A knob on a robotic mower sets the cutting height through this nut. The cutter's cup, about 0.7 kg with its motor, can't turn. It has a right-hand six-start thread of 45 mm lead, 68 mm over the crests and 64 at the core, with crests 2.4 wide and 30 degree flanks.

The nut turns on the top of a fixed tower, 71 mm inside and 75.8 outside; call that face z 0. At the reference setting a groove of the cup passes 0 degrees at z 3.75. From there, seen from above, the nut turns 200 degrees anticlockwise or 120 clockwise, to a fixed stop 20 degrees wide, centred at 220 degrees, between radii 47.6 and 50.6 and from z 0.5 up. A drum sits on it at z 2.5, with a 73.2 mm bore and three slots, 5.1 wide at radius 45, by which it drives. Allow for a forced 3 N m. Dust and some damp; 30,000 a year.

The nut slides on the cup and on the tower without grease, so acetal suits it, and it can be moulded complete with its thread.

A full internal thread would have to be unscrewed from the mould. Instead, each of the six starts is only 50 degrees long. Together they cover 300 degrees and don't overlap in plan, so straight cores form them. They reach in to a radius of 32.3 mm, with 0.4 mm of play along the axis, and the first is centred at 22 degrees, where the groove passes mid-height.

A flange 2.5 thick rests on the tower, and a short skirt outside the tower centres it. A sleeve rises to z 13 and fits lightly into the drum's bore. Three lugs 5 wide enter the drum's slots; at 3 N m each takes about 23 N. The nut's own stop is also 20 degrees wide, which leaves 320 degrees of travel, or 40 mm of lift. It reaches radius 50 and carries about 60 N when forced.

The part in CadQuery (millimetres):

```python
"""Height nut, about the cutter's axis. The tower's top face, z 0 in the brief, is at z = 139 here."""

import math
import cadquery as cq

WALL = 2.5
CUT_Z = 45
CUT_RANGE = (20, 60)
CUP_R = 32
LEAD, STARTS, THREAD_DEPTH, THREAD_CREST, THREAD_FLANK = 45, 6, 2, 2.4, 30
TOWER_R, TOWER_Z = 35.5, 139
NUT_H = 13
NUT_LUG = 50
DRUM_R = 36.6
KNOB_RANGE = [(CUT_Z - height) * 360 / LEAD for height in reversed(CUT_RANGE)]
STOP_ARC = (360 - KNOB_RANGE[1] + KNOB_RANGE[0]) / 2


def tan(degrees):
    return math.tan(math.radians(degrees))


def thread_ridge(inner, outer, start, sweep, z):
    """A length of right-hand thread: inner and outer are (radius, width); it begins at the angle start and the height z."""
    path = cq.Wire.makeHelix(LEAD, LEAD * sweep / 360, CUP_R, center=cq.Vector(0, 0, z))
    section = [(r, z + way * width / 2) for (r, width), way in ((inner, -1), (outer, -1), (outer, 1), (inner, 1))]
    ridge = cq.Workplane("XZ").polyline(section).close().sweep(path, isFrenet=True)
    return ridge.rotate((0, 0, 0), (0, 0, 1), start)


def ridge_width(r):
    return THREAD_CREST + 2 * (CUP_R + THREAD_DEPTH - r) * tan(THREAD_FLANK)


def sector(inner, outer, start, sweep, z0, z1):
    return (
        cq.Workplane("XZ")
        .moveTo(inner, z0)
        .rect(outer - inner, z1 - z0, centered=False)
        .revolve(sweep, (0, 0), (0, 1))
        .rotate((0, 0, 0), (0, 0, 1), start)
    )


def nut_lug_angle():
    """Where the first groove of the cup passes the middle of the nut."""
    return (NUT_H - LEAD / STARTS) / 2 * 360 / LEAD


def nut_lug():
    """One of the six short threads in the nut; they don't overlap in plan, so that a straight core forms them."""
    pitch, bore = LEAD / STARTS, CUP_R + THREAD_DEPTH + 0.4
    width = lambda r: pitch - ridge_width(r) - 0.4
    start_z = TOWER_Z + NUT_H / 2 - LEAD * NUT_LUG / 720 - 0.05
    return thread_ridge((CUP_R + 0.3, width(CUP_R + 0.3)), (bore + 0.4, width(bore + 0.4)), nut_lug_angle() - NUT_LUG / 2, NUT_LUG, start_z)


bore, top, face = CUP_R + THREAD_DEPTH + 0.4, TOWER_Z + NUT_H, TOWER_Z + WALL
nut = (
    cq.Workplane("XZ")
    .polyline([
        (bore + 0.1, TOWER_Z), (TOWER_R + 2.8, TOWER_Z), (TOWER_R + 3, TOWER_Z - 3), (TOWER_R + 4.8, TOWER_Z - 3), (TOWER_R + 5, TOWER_Z), (46, TOWER_Z), (46, face),
        (DRUM_R + 0.03, face), (DRUM_R - 0.1, top), (bore + 0.1, top), (bore, TOWER_Z + NUT_H / 2),
    ])
    .close()
    .revolve(360, (0, 0), (0, 1))
)
lug = nut_lug()
for k in range(STARTS):
    nut = nut.union(lug.rotate((0, 0, 0), (0, 0, 1), k * 360 / STARTS))
nut = nut.union(sector(45, 50, -STOP_ARC / 2, STOP_ARC, TOWER_Z, face))
nut = nut.union(cq.Workplane("XY", origin=(0, 0, face - 1)).polarArray(44, 0, 360, 3).rect(3, 5).extrude(3.3))

result = nut
```
